Everything in a robot's carton gripper hangs from this part. Datum: its centre, top view.

From above, an adapter is screwed on with four M10 at (±180, ±75) and located by two 10 mm dowels at (±180, 0) that enter 10 mm. Below, two cross beams lie at x = ±360, each held by M8 screws from above at y = ±100. M8 screws at y = ±22 pass through to posts under the beams. Two air cylinders hang on M6 screws, at (64 and 116, −101 and 5) and the same places turned half round. Two 8 mm hoses pass at (±250, −35). A 6 mm cable and an 8 mm air hose come down from the robot through the middle, out of a 60 mm bore in the adapter.

The load below is up to 180 kg. The robot twists the part with up to 2,300 N·m about its centre. All of it counts against the robot's payload, so keep it light. 400 a year.

Beams 720 mm apart hang from screws 360 mm apart, so the part is a beam in bending, and light. A 780 × 260 × 20 mm plate of 6061-T6 does it. Half the load on a 180 mm lever gives 159 N·m, about 10 MPa across the row of holes at x = 180.

The twist falls on the dowels if the screws slip: 2,300 N·m over 360 mm is 6.4 kN each, or 64 MPa on a hole 10 mm deep. That is well within the alloy, so no steel bushes are needed. The dowel holes are blind, so the dowels can't drop through.

Twenty millimetres also give the M10 threads two diameters of length. Laser cutting makes the outline and a 100 mm hole in the middle. All smaller holes are drilled, reamed or tapped in one jig, which keeps dowels and beam screws true to each other. The edges are broken on the mill, and the plate is left bare.

The part in CadQuery (millimetres):

```python
"""Top plate."""

import math
import cadquery as cq

CLEARANCE = {3: 3.4, 4: 4.5, 5: 5.5, 6: 6.6, 8: 9, 10: 11, 12: 13.5, 16: 17.5, 20: 22, 24: 26}
JIG_POINT = 118
TOP_PLATE = (780, 260, 20)
FRAME_X = 360
CYLINDER_AT = (90, -115)


def point_of(d, angle):
    return d / 2 / math.tan(math.radians(angle / 2))


def grid(xs, ys):
    return [(x, y) for x in xs for y in ys]


def both(v):
    return -v, v


DOWEL = (10, 16)
DOWEL_SEAT = 10
ADAPTER_SCREWS, ADAPTER_DOWELS = grid(both(180), both(75)), grid(both(180), [0])
BEAM_SCREWS, POST_SCREWS = grid([0], both(100)), grid([0], both(22))
CYLINDER_SCREWS = grid(both(26), (14, 120))


def moved(spots, xs, ys=(0,)):
    return [(x + u, y + v) for u in xs for v in ys for x, y in spots]


def halves(spots):
    """The places, and the same turned half round."""
    return [(side * x, side * y) for side in (1, -1) for x, y in spots]


HOSE_HOLE = (250, -35)

thickness = TOP_PLATE[2]

part = (
    cq.Workplane("XY")
    .box(*TOP_PLATE, centered=(True, True, False))
    .edges("|Z")
    .fillet(4)
    .faces(">Z")
    .workplane(origin=(0, 0, thickness))
    .hole(100)
    # Hose holes
    .pushPoints(grid(both(HOSE_HOLE[0]), HOSE_HOLE[1:]))
    .hole(16)
    # Adapter screws
    .pushPoints(ADAPTER_SCREWS)
    .hole(10)
    # Beam screws
    .pushPoints(moved(BEAM_SCREWS + POST_SCREWS, both(FRAME_X)))
    .hole(CLEARANCE[8])
    # Cylinder screws
    .pushPoints(halves(moved(CYLINDER_SCREWS, [CYLINDER_AT[0]], [CYLINDER_AT[1]])))
    .hole(6)
)

# Dowels: a reamed seat over the point of the pilot drill
pilot = DOWEL[0] - 0.2
dowel_hole = (
    cq.Workplane("XZ")
    .polyline([
        (0, 0),
        (DOWEL[0] / 2, 0),
        (DOWEL[0] / 2, -DOWEL_SEAT),
        (pilot / 2, -DOWEL_SEAT),
        (0, -DOWEL_SEAT - point_of(pilot, JIG_POINT)),
    ])
    .close()
    .revolve(360, (0, 0, 0), (0, 1, 0))
)
for x, y in ADAPTER_DOWELS:
    part = part.cut(dowel_hole.translate((x, y, thickness)))

result = part
```
